A cable connector clamps each conductor with one bolt, which the fitter turns until its head twists off. The rest stays in the ground for life.

Heights are from the floor of the conductor trough:
- The trough is 16.5 mm round, with flanks rising at 45° each side.
- The body above it is tapped M18 × 1.5. Fore and aft of the bolt the thread runs from 16.5 to 22.65 mm; at the sides it reaches deeper.
- The body is 30 mm round, its top at 25.25 mm.
- Squeezed conductors are 2.2 to 14.25 mm high.

Requirements:
- Clamp with at least 7 kN on every conductor; friction is 0.2 in the thread and 0.3 at the tip.
- Break at 40 Nm or less, turned by a 17 mm socket that must not slide down onto the body.
- Leave nothing more than 2 mm proud of the body.
- Stay in the thread with the tip raised to 16.5 mm.
- Weigh 25 g at most.
- 40,000 a year.

The tip's final height varies by 12 mm, so one breaking point can't finish near the surface every time. I cut three necks, 11, 16 and 21 mm from the tip. Engaged thread above a neck relieves it, so the lowest unrelieved one should break; trials must confirm the order.

Upper necks must survive while lower ones break, so diameters rise: 7.8, 8.2 and 8.6 mm. In 6061-T6, at 207 MPa in shear, they part at 25.7, 29.9 and 34.5 Nm. Dividing by 3.2 mm for friction and lead gives 8.0 to 10.8 kN.

Brass would weigh about 60 g; this alloy gives 20 g. Necks are undercuts, so the bolt is turned from round bar and the 17 mm hexagon milled.

A 10 mm flat tip on a 45° nose follows the trough down to small conductors. Full thread starts 4 mm up, so just over a turn holds when open. A 19.5 mm collar stops the socket, and the 10.8 mm waist is twice as strong as the top neck.

The part in CadQuery (millimetres):

```python
"""Shear bolt; heights are from its tip, not from the trough's floor."""

from math import cos, radians, tan
import cadquery as cq

THREAD_D = 18
FLANK_ANGLE = 45
TIP_D = 10  # flat, on a nose that slopes like the channel's flanks
THREAD_FROM = (THREAD_D - TIP_D) / 2 * tan(radians(FLANK_ANGLE))
NECKS = ((7.8, 11), (8.2, 16), (8.6, 21))  # diameter and height
NECK_W = 1.1
NECK_R = 0.5
CHAMFER_D, LEAD_D, CHAMFER_ANGLE = 16, 13, 30  # the thread has a chamfer under each neck and a lead-in above it
CHAMFER_H, LEAD_H = ((THREAD_D - d) / 2 * tan(radians(CHAMFER_ANGLE)) for d in (CHAMFER_D, LEAD_D))
SHOULDER_Z, FLARE_D = 20, 11  # the top neck opens into two cones
COLLAR_D, COLLAR_FROM, COLLAR_TO, COLLAR_R = 19.5, 23.8, 24.8, 0.6
WAIST_D, WAIST_Z, WAIST_R = 10.8, 26.8, 2
UNDER_HEAD_R = 1
HEAD_AF, HEAD_Z, HEAD_H = 17, 30, 7  # hexagon for an ISO 2725 socket
HEAD_D, HEAD_FACE_D, HEAD_CHAMFER = 19.2, 16.5, 0.5
BOLT_L = HEAD_Z + HEAD_H


def bolt_profile():
    """Half section of the bolt as (radius, height)."""
    roots = [[(d / 2, z - NECK_W / 2), (d / 2, z + NECK_W / 2)] for d, z in NECKS]
    body = [(0, 0), (TIP_D / 2, 0), (THREAD_D / 2, THREAD_FROM)]
    for (r, low), (_, high) in roots[:-1]:
        body += [(THREAD_D / 2, low - CHAMFER_H), (CHAMFER_D / 2, low), (r, low),
                 (r, high), (LEAD_D / 2, high), (THREAD_D / 2, high + LEAD_H)]
    (r, low), (_, high) = roots[-1]
    body += [(THREAD_D / 2, SHOULDER_Z - CHAMFER_H), (CHAMFER_D / 2, SHOULDER_Z),
             (FLARE_D / 2, low), (r, low), (r, high), (FLARE_D / 2, high)]
    collar = [(COLLAR_D / 2, COLLAR_FROM), (COLLAR_D / 2, COLLAR_TO)]
    waist, under_head = (WAIST_D / 2, WAIST_Z), (WAIST_D / 2, HEAD_Z)
    head = [(HEAD_FACE_D / 2, HEAD_Z), (HEAD_D / 2, HEAD_Z + HEAD_CHAMFER),
            (HEAD_D / 2, BOLT_L - HEAD_CHAMFER), (HEAD_FACE_D / 2, BOLT_L), (0, BOLT_L)]
    profile = cq.Sketch().polygon([*body, *collar, waist, under_head, *head, body[0]])
    for corners, radius in ((sum(roots, []), NECK_R), (collar, COLLAR_R), ([waist], WAIST_R), ([under_head], UNDER_HEAD_R)):
        for x, y in corners:
            profile = profile.reset().vertices(cq.selectors.NearestToPointSelector((x, y, 0))).fillet(radius)
    return profile.reset()


profile = bolt_profile()
bolt = cq.Workplane("XZ").placeSketch(profile).revolve(360, (0, 0, 0), (0, 1, 0))
around_head = (
    cq.Workplane("XY", origin=(0, 0, HEAD_Z))
    .circle(COLLAR_D)
    .polygon(6, HEAD_AF / cos(radians(30)))
    .extrude(HEAD_H)
)

result = bolt.cut(around_head)
```
